The front wheel of a rubber track is pushed forward by a spring. Two of these parts, one on each side of the wheel, carry the push from a cross plate to the wheel's fixed axle.

Datum: axle centre; x forward, y outward from the track's middle, z up.

- Axle end: 30 mm across, reaching out to y = 75.
- Wheel: its still dirt cap ends at y = 55. The frame's side plate begins at y = 77.
- Cross plate: 20 mm thick, front face at x = -200, with two 11 mm holes at z = ±17, y = 65.
- Guide bars above and below: faces at z = ±30.5, from x = -280 to 40 at mid-setting.
- Motion: slides 65 mm back and 25 forward.
- Load: 19.7 kN of compression in each.
- Wet grit reaches it. 480 a year.

There are 22 mm between dirt cap and side plate, so a flat bar shape 20 mm thick fills the space and keeps 2 mm of running gap. It is laser cut from S355.

The height is 60 mm, which leaves 1 mm in all between the guide bars: enough to slide with grit about, too little to let the wheel tip far. The 30 mm hole is bored for a tight fit on the axle. Beside it 2 x 15 mm of steel remain, so 19.7 kN / (30 x 20) gives 33 MPa, and the same in bearing.

The square back end butts against the cross plate, so the push passes through the faces and not the screws. Two M10 threads, 26 mm deep, enter that end and only hold the pieces together. The front corners are rounded to 12 mm.

The model, in build123d:

```python
"""Yoke arm. The origin lies on the axle's centre line, in the middle of the arm's thickness: y = 0 here is y = 65 from the track's middle."""

import math
from build123d import *

X = Vector(1, 0, 0)
SIDES = (-1, 1)  # below, above
CUT = Mode.SUBTRACT
IDLER = (755, 340)
BEARING_BORE = 30
SPRING_X = 245
SPRING_L = 290
CROSSHEAD_X = SPRING_X + SPRING_L
YOKE_T = 20
YOKE_H = 60
YOKE_SCREWS = 34


def chained(parts):
    """A wire through points and three-point arcs, joined by lines."""
    edges = []
    for part, following in zip(parts, parts[1:] + parts[:1]):
        if len(part) == 3:
            edges.append(Edge.make_three_point_arc(*part))
        if (following[0] - part[-1]).length > 1e-6:
            edges.append(Edge.make_line(part[-1], following[0]))
    return Wire(edges)


def outline(corners):
    """A face through corners (u, v) or (u, v, radius)."""
    if sum(a[0] * b[1] - a[1] * b[0] for a, b in zip(corners, corners[1:] + corners[:1])) < 0:
        corners = corners[::-1]
    points, parts = [Vector(c[0], c[1]) for c in corners], []
    for k, (corner, p) in enumerate(zip(corners, points)):
        if len(corner) < 3:
            parts.append([p])
            continue
        a, b = (points[k - 1] - p).normalized(), (points[(k + 1) % len(points)] - p).normalized()
        half = math.acos(a.dot(b)) / 2
        run = corner[2] / math.tan(half)
        parts.append([p + a * run, p + (a + b).normalized() * corner[2] * (1 / math.sin(half) - 1), p + b * run])
    return Face(chained(parts))


def rods(d, length, way, points):
    return [Solid.make_cylinder(d / 2, length, Plane(p, z_dir=way)) for p in points]


def plate(plane, shape, t, holes=()):
    """A flat piece, half of it on each side of the plane; holes: (diameter, centres)."""
    with BuildPart() as piece:
        with BuildSketch(plane):
            add(shape)
            for d, centres in holes:
                with Locations(*centres):
                    Circle(d / 2, mode=CUT)
        extrude(amount=t / 2, both=True)
    return piece.part


back, h = CROSSHEAD_X + YOKE_T - IDLER[0], YOKE_H / 2
with BuildPart() as arm:
    add(plate(Plane.XZ, outline([(back, -h), (32, -h, 12), (32, h, 12), (back, h)]), YOKE_T, [(BEARING_BORE, [(0, 0)])]))
    add(rods(10, 26, X, [(back, 0, s * YOKE_SCREWS / 2) for s in SIDES]), mode=CUT)

result = arm.part
```
